- Closes the open end of an electronics housing and carries that end on the machine plate.
- Datum: the housing's end face, the machine plate and the housing's middle.
- Housing: 66 mm wide, 56 high, walls 3.5 thick, top corners rounded to a radius of 4.
- Foam frame between them: 63.2 x 53.2 outside with corners of radius 3, 56.8 x 46.8 inside, centred on the end face. It is 1.3 thick and must be squeezed to 0.8, however hard the screws are turned.
- Two M4 x 60 screws come from inside the housing, 21.5 either side of the middle and 30 up. Their tips end 0.5 short of the end face.
- A circuit board inside, underside 41 up, ends 0.5 short of the end face.
- The machine plate takes M6 screws. 60 mm is free outward of the end face.
- Loads: the unit's weight and pulls on its cables.
- Indoors, dust and splashes, 5 to 50 °C; 10,000 pieces a year.

The screws end just inside the housing, so the plate has to reach in and meet them. Two bosses stand 9 mm into the housing and are tapped M4, which gives 8.5 mm of engagement. The threads are blind, so no splash gets in along them. The bosses end at most 34.5 up, below the board.

Bosses, feet and plate come out of one die-casting tool in A380, with only the two threads to machine.

The plate is 9 thick at its edge and hollowed inside to a wall of about 3, which saves metal and keeps the sections even. Its inner face has a recess 0.8 deep for the foam. The narrow rim round the recess meets the housing, so tightening the screws cannot squeeze the foam further.

Two feet, 12 high and 14 across, stand outside the plate. Their holes are 66 apart and 15.5 out from the housing's end, where a driver reaches them from above. The cast holes narrow from 7.3 at the top to 6.7 and pass the M6 screws; holes from 6.0 to 5.4 would pass only M5. An M6 washer, 12 across, clears the plate by 0.9; with the holes 13.5 out, it would overlap the plate by as much.

CAD program (OpenSCAD, mm):

```openscad
// End plate.

$fn = 96;

SQUEEZED = 0.8;
THREAD_PITCH = 0.7;  // M4
SERIAL_W = 66;
SERIAL_H = 56;
SERIAL_R = 4;
END_SCREWS = [[-21.5, 30], [21.5, 30]];
END_L = 9;
LUG_X = 15.5;  // an M6 washer clears the plate
LUG_D = 14;
LUG_HOLE = 7.3;  // at the top; its narrow end still passes M6
LUG_H = 12;
END_BOSS = 9;
END_THREAD = 9.5;
eps = 0.01;

// A rectangle with its edges moved inward.
function inset(points, by) = [points[0] + [by, by], points[1] - [by, by]];

SERIAL = [[-SERIAL_W / 2, 0], [SERIAL_W / 2, SERIAL_H]];
FRAME_OUT = inset(SERIAL, 1.4);  // the foam frame's outside
FRAME_IN = inset(SERIAL, 4.6);
FRAME_R = 3;

// A round hole or boss, narrowing by the draft angle.
// It can run on past its start and its end.
module pin(d, length, angle, before = 0, after = 0) {
    translate([0, 0, -before])
        cylinder(h = before + length + after,
                 r1 = d / 2 + before * tan(angle),
                 r2 = d / 2 - (length + after) * tan(angle));
}

// A rectangular block, narrowing upward by the draft angle.
module prism(size, height, angle) {
    by = 2 * height * tan(angle);
    linear_extrude(height = height, scale = [1 - by / size[0], 1 - by / size[1]])
        square(size, center = true);
}

// A pocket with round corners, sunk along -x from the plane at x.
module pocket(x, points, depth, angle, r) {
    hull()
        for (y = [points[0][0] + r, points[1][0] - r], z = [points[0][1] + r, points[1][1] - r])
            translate([x, y, z])
                rotate([0, -90, 0])
                    pin(2 * r, depth, angle, before = eps);
}

// A blind thread, and its core hole two pitches deeper.
module tapped(d, depth) {
    core = d - THREAD_PITCH;
    end = depth + 2 * THREAD_PITCH;
    rotate_extrude()
        polygon([[0, -eps], [d / 2, -eps], [d / 2, depth], [core / 2, depth],
                 [core / 2, end], [0, end + 0.3 * core]]);
}

// The drafted plate, rounded at its outer upright and top edges.
module plate() {
    draft = 0.6;
    half = SERIAL_W / 2;
    intersection() {
        hull()
            for (z = [-SERIAL_R, SERIAL_H - SERIAL_R]) {
                by = z * tan(draft) + SERIAL_R / cos(draft);
                for (x = [-END_L - 0.4 + by, 5], s = [-1, 1])
                    translate([x, s * (half + 0.3 - by), z])
                        sphere(r = SERIAL_R);
            }
        translate([-2 * END_L, -SERIAL_W, 0])
            cube([2 * END_L, 2 * SERIAL_W, SERIAL_H + 1]);
    }
}

module end_recess() {
    pocket(0, inset(FRAME_OUT, -0.2), SQUEEZED, 5, FRAME_R + 0.2);
}

module end_casting() {
    half = SERIAL_W / 2;
    difference() {
        union() {
            plate();
            for (s = [-1, 1]) {
                translate([-LUG_X, s * half, 0])
                    pin(LUG_D + 0.4, LUG_H, 1.5);
                translate([(-LUG_X - END_L + 5) / 2, s * (half - LUG_D / 4), 0])
                    prism([LUG_X - END_L + 5, LUG_D / 2], LUG_H, 1.5);
            }
        }
        for (s = [-1, 1])
            translate([-LUG_X, s * half, LUG_H])
                rotate([180, 0, 0])
                    pin(LUG_HOLE, LUG_H, 1.5, before = eps, after = eps);
        end_recess();
        pocket(-SQUEEZED, inset(FRAME_IN, 0.2), END_L - 3 - SQUEEZED, 4, 2);
    }
    for (p = END_SCREWS)
        translate([3 - END_L, p[0], p[1]])
            rotate([0, 90, 0])
                pin(9, END_L + END_BOSS - 3, 1.5, before = eps);
}

difference() {
    end_casting();
    for (p = END_SCREWS)
        translate([END_BOSS, p[0], p[1]])
            rotate([0, -90, 0])
                tapped(4, END_THREAD);
}
```
